In a robot's hollow wrist a cable bundle bends beside a swinging drum. It must not slip over the drum's edge or chafe on it.

- The drum has a radius of 92 mm about the swing axis, and grease plugs in its rim stand out to radius 93.
- Its flat face toward the cables has M5 threads on radius 83, at 67.5°, 157.5°, 202.5° and 292.5° from the tool direction.
- On the same body, the pad of a barrel begins 80 mm ahead of the axis.
- The opposite wall is 67 mm from the drum's face; the 28 mm bundle comes and goes through openings 60 mm wide, so it can wander over most of that gap.
- The body swings ±125°, and the bundle slides over this part at every move.
- One per robot, 800 a year.

Cables slide on this part all day, so I choose acetal, which is smooth and wears slowly without grease. A flat 4 mm sheet takes little from the 67 mm gap and leaves 63 mm for the bundle.

The rear edge is an arc of 99 mm radius. It stands 7 mm proud of the drum and 6 mm beyond the plug heads, so a bundle drawn tight round the bend stays on the cable side. Toward the barrel the outline runs to two rounded corners and ends at 79 mm, 1 mm short of its pad.

Four 5.5 mm holes match the threads in the drum's face. With no bends, the guard's outline and holes are cut on a router, which also makes the countersinks and rounds the rim in the same clamping, and a worn one is changed by taking out four screws.

With plain holes and a square rim, the guard would itself chafe the bundle: even button heads would stand 2.75 mm above the face that the cables slide over. So the holes have 90° countersinks on the cable side, 11.5 mm across, for M5 x 12 countersunk screws, and the rim has a 2 mm round on that side. The countersinks go 3 mm deep and leave 1 mm of the sheet beneath. The screw heads, at most 11.2 mm across, lie just below the face.

The model, in build123d:

```python
"""Cable guard."""

import math
from build123d import *

CLEAR = {3: 3.4, 4: 4.5, 5: 5.5, 6: 6.6, 8: 9, 10: 11, 12: 13.5, 16: 17.5, 20: 22}
GUARD_T = 4
SINK_D, RIM_R = 11.5, 2  # 90 degree countersinks and the rim's round, both on the cable side, at z = 0
WAY = {"+x": Vector(1, 0, 0), "-x": Vector(-1, 0, 0), "+y": Vector(0, 1, 0), "-y": Vector(0, -1, 0), "+z": Vector(0, 0, 1), "-z": Vector(0, 0, -1)}
CUT = Mode.SUBTRACT


def polar(r, angle):
    return r * math.cos(math.radians(angle)), r * math.sin(math.radians(angle))


def point(axis, across, along):
    """A point from its place along an axis and its other two coordinates."""
    k = "xyz".index(axis)
    return Vector(*across[:k], along, *across[k:])


def path(points, closed=True):
    """Lines through (u, v) or (u, v, corner radius)."""
    spots, runs = [Vector(p[0], p[1]) for p in points], []
    for k, p in enumerate(points):
        here, r = spots[k], p[2] if len(p) > 2 else 0
        if not r:
            runs.append([here])
            continue
        a, b = (spots[k - 1] - here).normalized(), (spots[(k + 1) % len(spots)] - here).normalized()
        half = math.acos(a.dot(b)) / 2
        runs.append([here + a * (r / math.tan(half)), here + (a + b).normalized() * (r / math.sin(half) - r), here + b * (r / math.tan(half))])
    edges = []
    for k, run in enumerate(runs):
        if len(run) == 3:
            edges.append(Edge.make_three_point_arc(*run))
        ahead = runs[(k + 1) % len(runs)][0]
        if (closed or k + 1 < len(runs)) and (ahead - run[-1]).length > 1e-6:
            edges.append(Edge.make_line(run[-1], ahead))
    return Wire(edges)


def contour(circles, grow=0):
    """The outline that runs anticlockwise round circles (u, v, radius)."""
    rounds, lines = [(Vector(u, v), r + grow) for u, v, r in circles], []
    for (a, ra), (b, rb) in zip(rounds, rounds[1:] + rounds[:1]):
        lines.append(math.degrees(math.atan2((b - a).Y, (b - a).X) - math.acos((ra - rb) / (b - a).length)))
    edges = []
    for k, (c, r) in enumerate(rounds):
        sweep = (lines[k] - lines[k - 1]) % 360 - (360 if r < 0 else 0)
        arc = [c + Vector(polar(r, lines[k - 1] + sweep * f)) for f in (0, 0.5, 1)]
        ahead, r_ahead = rounds[(k + 1) % len(rounds)]
        edges += [Edge.make_three_point_arc(*arc), Edge.make_line(arc[2], ahead + Vector(polar(r_ahead, lines[k])))]
    return Wire(edges)


def slab(axis, outline, a, b, mode=Mode.ADD, edge=0, draft=0):
    """Extrudes an outline along an axis from a to b; edge rounds the rim at b, and draft narrows it."""
    plane = {"x": Plane.YZ.offset(a), "y": Plane.XZ.offset(-a), "z": Plane.XY.offset(a)}[axis]
    sketch, way = plane * Face(outline if isinstance(outline, Wire) else path(outline)), point(axis, (0, 0), b - a)
    solid = extrude(sketch, abs(b - a), dir=way.normalized(), mode=Mode.PRIVATE).solid()
    if draft:
        solid = solid.draft(solid.faces().sort_by(Axis((0, 0, 0), way))[1:-1], Plane(plane.origin, z_dir=way), draft)
    add(solid.fillet(edge, solid.faces().sort_by(Axis((0, 0, 0), way))[-1].edges()) if edge else solid, mode=mode)


def turned(axis, profile, centre=(0, 0), mode=Mode.ADD):
    """Revolves a profile of (radius, place along the axis) or (radius, place, corner radius)."""
    origin, along, out = point(axis, centre, 0), WAY["+" + axis], WAY["-y" if axis == "x" else "-x"]
    revolve(Plane(origin, x_dir=out, z_dir=out.cross(along)) * Face(path(profile)), Axis(origin, along), mode=mode)


def drum(axis, r, a, b, centre=(0, 0), mode=Mode.ADD, bore=0, edge=0):
    turned(axis, [(bore, a), (r, a), (r, b, edge), (bore, b)], centre, mode)


GUARD_SCREWS = [polar(83, a) for a in (67.5, 157.5, 202.5, 292.5)]

with BuildPart() as piece:
    slab("z", contour([(0, 0, 99), (74, -88, 5), (74, 88, 5)]), GUARD_T, 0, edge=RIM_R)
    for centre in GUARD_SCREWS:
        drum("z", CLEAR[5] / 2, 0, GUARD_T, centre, CUT)
        turned("z", [(0, 0), (SINK_D / 2, 0), (0, SINK_D / 2)], centre, CUT)  # countersink

result = piece.part
```
